To find a robot joint's zero, a probe pushes a sprung pin into a conical notch on the neighbouring link. This part guides the pin and holds the probe; five joints have one, which makes 7,500 a year. Zero is the milled seat on the link, which has an M8 thread through it. The notch's land lies 16 mm below. The pin is 2.97 mm across and 30 mm long, with a 6.5 × 2 mm button on top. A spring, 5.5 mm outside and 11 mm long, lifts it with 3 N until a clip below the part stops its tip 2 mm off the land. The button should then lie level with the part's top, 16 mm above the seat. The probe has an M12 × 1 internal thread. A dust cap uses the same thread. Coolant mist is about.

Everything lies on one axis and the number is high, so it is turned complete from 14 mm hexagon bar in free-cutting steel. The bar's own flats are the spanner grip, and blackening is enough under a cap. The hexagon stays outside the cap, in the mist, so it is coated with protective wax once the part is tight.

An M8 stud, 9 mm long, goes into the link, and its end is the clip's stop. The hexagon is 7 mm high and bears on the seat. Above it stands the M12 × 1 thread for probe and cap. Both threads end in a 2 mm relief, so they screw fully home.

The pin's side play goes straight into the reading, so its guide is reamed to 3 mm over 12 mm, four times its diameter. Above it, a room of 7 × 13 mm takes spring and button. It leaves 1.75 mm of wall under the M12 relief; the stud's relief keeps 1.6 mm.

The model, in OpenSCAD:

```openscad
// Gauge cartridge.

$fn = 96;

LEAD = 0.5;  // lead-in chamfer of every seat
GAUGE_THREAD = 8;
GAUGE_STUD = 9;
GAUGE_HEX = 14;
GAUGE_HEAD = 7;
GAUGE_LENGTH = 16;
PROBE_THREAD = 12;
THREAD_RELIEF = 2;
GAUGE_PIN_D = 3;
GAUGE_ROOM = [7, 13];  // diameter, depth

STUD_RELIEF_D = 6.2;
PROBE_RELIEF_D = 10.5;
GAUGE_TOP = GAUGE_STUD + GAUGE_LENGTH;
HEAD_TOP = GAUGE_STUD + GAUGE_HEAD;
eps = 0.01;

// Corners as [diameter, z], with a lead-in at both ends.
GAUGE_OUTSIDE = [
    [GAUGE_THREAD - 2 * LEAD, 0],
    [GAUGE_THREAD, LEAD],
    [GAUGE_THREAD, GAUGE_STUD - THREAD_RELIEF],
    [STUD_RELIEF_D, GAUGE_STUD - THREAD_RELIEF],
    [STUD_RELIEF_D, GAUGE_STUD],
    [GAUGE_HEX + 3, GAUGE_STUD],
    [GAUGE_HEX + 3, HEAD_TOP],
    [PROBE_RELIEF_D, HEAD_TOP],
    [PROBE_RELIEF_D, HEAD_TOP + THREAD_RELIEF],
    [PROBE_THREAD, HEAD_TOP + THREAD_RELIEF],
    [PROBE_THREAD, GAUGE_TOP - LEAD],
    [PROBE_THREAD - 2 * LEAD, GAUGE_TOP]
];
GAUGE_INSIDE = [
    [GAUGE_ROOM[0] + 2 * LEAD, GAUGE_TOP],
    [GAUGE_ROOM[0], GAUGE_TOP - LEAD],
    [GAUGE_ROOM[0], GAUGE_TOP - GAUGE_ROOM[1]],
    [GAUGE_PIN_D, GAUGE_TOP - GAUGE_ROOM[1]],
    [GAUGE_PIN_D, LEAD],
    [GAUGE_PIN_D + 2 * LEAD, 0]
];

// A solid of revolution about z, through [diameter, height].
module turned(profile) {
    rotate_extrude()
        polygon([for (corner = profile) [corner[0] / 2, corner[1]]]);
}

module hexagon(across_flats, z0, z1) {
    translate([0, 0, z0])
        cylinder(h = z1 - z0, r = across_flats / 2 / cos(30), $fn = 6);
}

// Guides the gauge pin and takes the mastering probe; its stud points down from z = GAUGE_STUD.
module gauge_cartridge() {
    intersection() {
        turned(concat(GAUGE_OUTSIDE, GAUGE_INSIDE));
        hexagon(GAUGE_HEX, -eps, GAUGE_TOP + eps);
    }
}

gauge_cartridge();
```
